- Connects a small meter contact to its wire terminal, behind the deck of an insulating block. Voltage circuit, 600 V, normally milliamps.
- Datum: block centre, x outward, y away from the middle row.
- Contact end at x 31.8, y 11: an M4 screw comes through from the front and needs a thread here.
- Terminal end at x 58, y 27: an M4 screw goes in from behind, into the terminal.
- At both ends the link bears on a brass sleeve 7 mm in diameter.
- A moulded rib, 2 mm thick, shields the next circuit. It runs from (24, 18) to (45, 18) and on to (54, 36); stay on the side toward the middle row.
- One is needed on the left and one on the right, as mirror images: 8,000 a year altogether.

A straight link between the two screws would cut through the rib at its corner, so this one first runs outward to x 47.7 and then turns to the terminal. That leaves about 3 mm between the link's narrow strip and the rib's corner.

It is a flat blank of 2.5 mm brass, pierced, blanked, tapped and tinned. Being flat, it can be turned over, so the same part serves left and right and one tool makes both.

The thickness comes from the thread: 2.5 mm gives an M4 screw three and a half turns without a loose nut behind the block. The strip between the ends is 4 mm wide. Its 10 mm² is far more than milliamps need, and the narrow strip keeps its distance from the neighbouring circuits.

Round pads of 9 mm cover the 7 mm sleeves completely. The terminal end has a plain 4.5 mm hole, which takes up small errors in pitch.

The model, in build123d:

```python
"""Bent link."""

from build123d import *

CLEAR_M4 = 4.5
SMALL_PITCH = 15.9
SMALL_FOOT = 11
SIDE_X = 58
SIDE_IN = 27
LINK_T, LINK_W, LINK_PAD = 2.5, 4, 9  # the links and their ways behind the block
SHORT_WAY = [(3 * SMALL_PITCH, SMALL_FOOT), (SIDE_X, SIDE_IN)]
BENT_WAY = [(2 * SMALL_PITCH, SMALL_FOOT)] + SHORT_WAY
UP = (Align.CENTER, Align.CENTER, Align.MIN)
CUT = Mode.SUBTRACT


def pin(places, d, low, high, mode=CUT):
    with Locations([(x, y, low) for x, y in places]):
        Cylinder(d / 2, high - low, align=UP, mode=mode)


def along(way):
    """From a way's start, with y toward its end."""
    return Plane(way[0], x_dir=(Vector(way[-1]) - Vector(way[0])).rotate(Axis.Z, -90)).location


way = BENT_WAY

points = [(along(way).inverse() * Pos(*p)).position for p in way]
with BuildPart() as strap:
    with BuildSketch():
        for start, end in zip(points, points[1:]):
            SlotCenterPoint((start + end) / 2, end, LINK_W)
        with Locations(points[0], points[-1]):
            Circle(LINK_PAD / 2)
    extrude(amount=LINK_T)
    pin([(0, 0)], 4, 0, LINK_T)
    pin([(0, points[-1].Y)], CLEAR_M4, 0, LINK_T)

result = strap.part
```
